- Upper half of the hollow lid on a rice hopper. Staff lift the lid with one wet hand about ten times an hour.
- Datum: seam plane z 0, x from the middle, y from the front edge.
- The lower half's rim is 317 wide and 325.5 deep. Its front is bowed at radius 1100, its front corners run through radii of 81 and 17, and its rear corners have 19.
- On that rim stands a tongue 1.1 wide and 1.2 high, set in 1.4 from the edge. The seam is closed for good and must keep water out.
- The lower half's floor is at z -13.5. On it two 8 x 3 magnets lie loose in cups at (0, 22) and (0, 303), their tops at z -10.5; they must stay there.
- The lid is stored upright in a rack 37 wide, of which the lower half takes 16.
- Warm rice steam, daily washing; 1,200 a year.

PP takes steam and washing, and two PP halves can be welded, which seals the seam. The top is injection moulded with 2.5 mm walls and rises only 7 mm above the seam, so the lid slips easily into its rack.

A knob would stand in the rack's way, so the grip is sunk. Two hollows, 90 x 30 and 14.5 deep, lie either side of a bar 20 mm wide at its top. Fingers go in one and the thumb in the other. Their sides lean 8° and their upright corners are rounded. A sharp edge round each floor would hold starch, so to wipe clean it has a radius of 3 mm inside, and 5.5 mm underneath to keep the wall even. Underneath they end 3.5 mm above the lower half's floor.

A rebate in the rim takes the tongue with 0.1 mm at its side and 0.2 above it, which lines the halves up for welding. A hot-plate weld uses up about 1 mm. If the rims just met at the seam, the halves could sink only 0.2 mm before the tongue and the magnets' ribs touched, and the seam couldn't be relied on to keep water out. So the rim outside the tongue is moulded 0.5 mm past the seam. The lower half's designer is asked for the same 0.5 mm on the rim outside the tongue there, with all else left where it is; the weld then brings the halves to the heights given here. Without that share they can sink only 0.7 mm, and the seam still can't be relied on.

Over each magnet a rib reaches down to 0.2 mm above it. Once the lid is shut, the magnets can't leave their cups.

The part in build123d (millimetres):

```python
"""Lid top. Heights count from the floor under the machine: the seam, z 0 in the brief, lies at z 577 here. x and y are as in the brief."""

import math
from build123d import *

WALL, DRAFT, LEAST_DRAFT = 2.5, 1, 0.6
HOPPER_Z = 568
LID_Z, LID_SEAM_Z, LID_HALF, LID_BACK, TONGUE_INSET, TONGUE_H = 584, 577, 158.5, 325.5, 1.4, 1.2
LID_SENSORS = [(0, 22), (0, 303)]
MELT = 0.5  # what the weld takes from each half's rim


def lean(depth, angle):
    return depth * math.tan(math.radians(angle))


def level(z):
    return Plane.XY.offset(z)


def outline(points, plane=Plane.XY, inset=0):
    """A face through corners (u, v) or (u, v, radius), with its edges moved in by inset."""
    if sum(a[0] * b[1] - b[0] * a[1] for a, b in zip(points, [*points[1:], points[0]])) < 0:
        points = points[::-1]
    corners, edges = [], []
    for before, here, after in zip([points[-1], *points], points, [*points[1:], points[0]]):
        p = Vector(*here[:2])
        a, b = (p - Vector(*before[:2])).normalized(), (Vector(*after[:2]) - p).normalized()
        turn = math.atan2(a.cross(b).Z, a.dot(b))
        left = Vector(-a.Y - b.Y, a.X + b.X).normalized()
        p += left * (inset / math.cos(turn / 2))
        r = max(here[2] - math.copysign(1, turn) * inset, 0.3) if len(here) > 2 and here[2] else 0
        run = r * abs(math.tan(turn / 2))
        corners.append((p - a * run, p + left * math.copysign(r / math.cos(turn / 2) - r, turn), p + b * run, r))
    for (start, middle, end, r), following in zip(corners, [*corners[1:], corners[0]]):
        if r:
            edges.append(Edge.make_three_point_arc(start, middle, end))
        if (following[0] - end).length > 1e-6:
            edges.append(Edge.make_line(end, following[0]))
    return plane * Face(Wire(edges))


def box(u0, u1, v0, v1, r=0):
    return [(u0, v0, r), (u1, v0, r), (u1, v1, r), (u0, v1, r)]


def pad(at, w, h, r=0):
    return box(at[0] - w / 2, at[0] + w / 2, at[1] - h / 2, at[1] + h / 2, r)


def tapered(points, plane, depth, draft=DRAFT, inset=0):
    """Two sections for a loft that narrows by its draft as it leaves the plane."""
    return [outline(points, plane, inset), outline(points, plane.offset(depth), inset + lean(abs(depth), draft))]


def bowed(z, half, front, back, bow, knee, turn, corner, inset=0, draft=0, rear=0):
    """The body's plan at height z: a bowed front, a knee, a small corner, and a side that reaches half at back."""
    sin, cos = lambda a: math.sin(math.radians(a)), lambda a: math.cos(math.radians(a))
    reach = half - lean(back - front - 30, draft) - knee * sin(turn) - corner * (cos(draft) - sin(turn))
    first = math.degrees(math.asin(reach / (bow - knee)))
    x, y, arcs = 0, front + inset, []
    for r, a, b in ((bow - inset, 0, first), (knee - inset, first, turn), (corner - inset, turn, 90 - draft)):
        arcs.append([(x + r * (sin(c) - sin(a)), y + r * (cos(a) - cos(c)), z) for c in (a, (a + b) / 2, b)])
        x, y, _ = arcs[-1][-1]
    r, x_back = rear and rear - inset, x + lean(back - inset - y, draft)
    heel = [(x_back, back - inset - r, z), (x_back - r + r * cos(45), back - inset - r + r * cos(45), z), (x_back - r, back - inset, z)]
    flip = lambda points: [(-p[0], *p[1:]) for p in points[::-1]]
    right = [*arcs[1:], [arcs[2][2], heel[0]], *([heel] if rear else [])]
    runs = [[flip(arcs[0])[0], arcs[0][0], arcs[0][2]], *right, [heel[2], flip(heel)[0]], *(flip(run) for run in right[::-1])]
    return Face(Wire([Edge.make_three_point_arc(*run) if len(run) == 3 else Edge.make_line(*run) for run in runs]))


def at_height(part, z):
    return part.edges().filter_by(lambda e: abs(e.bounding_box().min.Z - z) < 0.01 and abs(e.bounding_box().max.Z - z) < 0.01)


def lid_plan(z, inset=0):
    return bowed(z, LID_HALF, 0, LID_BACK, bow=1100, knee=81, turn=45, corner=17, inset=inset, rear=19)


LID_HOLLOWS = [pad((0, 163 + s * 25), 90, 30, 10) for s in (-1, 1)]  # finger hollows either side of a bar
LID_MAGNET_Z = HOPPER_Z - 7 + WALL

with BuildPart() as p:
    loft([lid_plan(LID_SEAM_Z - MELT), lid_plan(LID_SEAM_Z), lid_plan(LID_Z, 0.4)], ruled=True)
    fillet(at_height(p, LID_Z), 3)
    extrude(lid_plan(LID_SEAM_Z - MELT, TONGUE_INSET - 0.1), MELT + TONGUE_H + 0.2, mode=Mode.SUBTRACT)  # rebate for the tongue
    loft([lid_plan(LID_SEAM_Z, WALL), lid_plan(LID_Z - WALL, WALL + 0.6)], ruled=True, mode=Mode.SUBTRACT)
    for at in LID_SENSORS:  # these keep the magnets in their cups
        loft(tapered(pad(at, 7, 1.6), level(LID_Z - WALL), LID_MAGNET_Z + 3.2 - LID_Z + WALL, LEAST_DRAFT), ruled=True)
    for hollow in LID_HOLLOWS:
        loft(tapered(hollow, level(LID_Z - 1), -16, 8, -WALL), ruled=True)
        loft(tapered(hollow, level(LID_Z), -14.5, 8), ruled=True, mode=Mode.SUBTRACT)
    fillet(at_height(p, LID_Z - 14.5), 3)  # the hollows' floors wipe clean
    fillet(at_height(p, LID_Z - 17), 3 + WALL)  # and keep an even wall

result = p.part
```
